Each leg support is closed round thigh and calf by a belt. The wearer hooks the belt's end onto a fixed stud, with one hand and often without looking.

- Belt: 50 mm wide, 3 mm thick. It folds back round this part and must slide, since the fold sets its length.
- Stud: 10 mm head, 2 mm thick, on a neck 7 mm in diameter and 5.4 mm long.
- A separate spring catch closes behind the neck. It is 24 mm wide, 15.5 mm long and 2 mm thick, is glued by its back edge, and its two arms spread sideways by up to 1 mm.
- Belt pull: 100 N, which should seat the stud more firmly.
- Indoor use; it is handled and wiped daily.
- 1200 a year.

At 1200 a year a simple two-part mould pays, and glass-filled nylon gives a stiff bar in a thin part. The buckle is a 5 mm plate parted at mid-thickness, with its outer edges rounded 1.3 mm for belt and fingers.

The belt passes through a slot 52 mm long and 4.1 mm wide and folds round a 7.5 x 5 mm bar. Under 100 N the bar sees about 100 x 52 / 8 / 42 = 15 MPa.

In front of the slot is a keyhole. Its 10.8 mm eye passes the stud's head, and a 7.4 mm slot leads away from the belt. Pulling the belt therefore draws the neck to the slot's end, 8 mm from the eye, where the head cannot come through. The plate is 0.4 mm thinner than the neck is long.

The catch lies flush in a 2 mm pocket, 26 mm wide, so its arms have 1 mm on each side to spread. The front narrows to 34 mm, which tells the hand which end to hook.

CAD program (CadQuery, mm):

```python
"""Buckle. The belt folds round the bar at x = 0; the stud enters the eye, and the belt's pull seats it in the slot."""

import cadquery as cq

BELT_W = 50
BELT_T = 3
STUD_NECK_D = 7
STUD_HEAD_D = 10
BUCKLE_T, BUCKLE_W, BUCKLE_BACK, BUCKLE_NOSE, BUCKLE_EYE, BUCKLE_SEAT = 5, 61, -5, 34, 17, 25
CATCH_T = 2
CATCH_W = 24


def span(u0, u1, v0, v1, z0, z1, radius):
    """A block between the given limits, with its upright edges rounded."""
    return (
        cq.Workplane("XY", origin=((u0 + u1) / 2, (v0 + v1) / 2, z0))
        .rect(u1 - u0, v1 - v0)
        .extrude(z1 - z0)
        .edges("|Z")
        .fillet(radius)
    )


def keyhole():
    eye = cq.Workplane("XY", origin=(BUCKLE_EYE, 0, -BUCKLE_T)).circle(STUD_HEAD_D / 2 + 0.4).extrude(2 * BUCKLE_T)
    slot = (
        cq.Workplane("XY", origin=((BUCKLE_EYE + BUCKLE_SEAT) / 2, 0, -BUCKLE_T))
        .slot2D(BUCKLE_SEAT - BUCKLE_EYE + STUD_NECK_D + 0.4, STUD_NECK_D + 0.4)
        .extrude(2 * BUCKLE_T)
    )
    return eye.union(slot)


CATCH_SPAN = (BUCKLE_EYE - 8.5, BUCKLE_SEAT - 1)

# corners (x, y, radius) of one half
half = [(BUCKLE_BACK, BUCKLE_W / 2, 2), (12, BUCKLE_W / 2, 4), (12, BUCKLE_NOSE / 2, 3), (BUCKLE_SEAT + 10, BUCKLE_NOSE / 2, 14)]
buckle = (
    cq.Workplane("XY", origin=(0, 0, -BUCKLE_T / 2))
    .polyline([(x, y) for x, y, r in half] + [(x, -y) for x, y, r in reversed(half)])
    .close()
    .extrude(BUCKLE_T)
)
for x, y, r in half:
    buckle = (
        buckle.edges("|Z")
        .filter(lambda e: abs(e.Center().x - x) < 0.01 and abs(abs(e.Center().y) - y) < 0.01)
        .fillet(r)
    )

buckle = buckle.cut(span(BUCKLE_T / 2, 2 * BELT_T + 0.6, -BELT_W / 2 - 1, BELT_W / 2 + 1, -BUCKLE_T, BUCKLE_T, 0.8))
buckle = buckle.faces("|Z").edges().fillet(1.3)
buckle = buckle.cut(keyhole())
# pocket of the catch, with room for its arms to spread
buckle = buckle.cut(
    span(CATCH_SPAN[0] - 0.1, CATCH_SPAN[1] + 0.5, -CATCH_W / 2 - 1, CATCH_W / 2 + 1, BUCKLE_T / 2 - CATCH_T, BUCKLE_T / 2, 2)
)

result = buckle
```
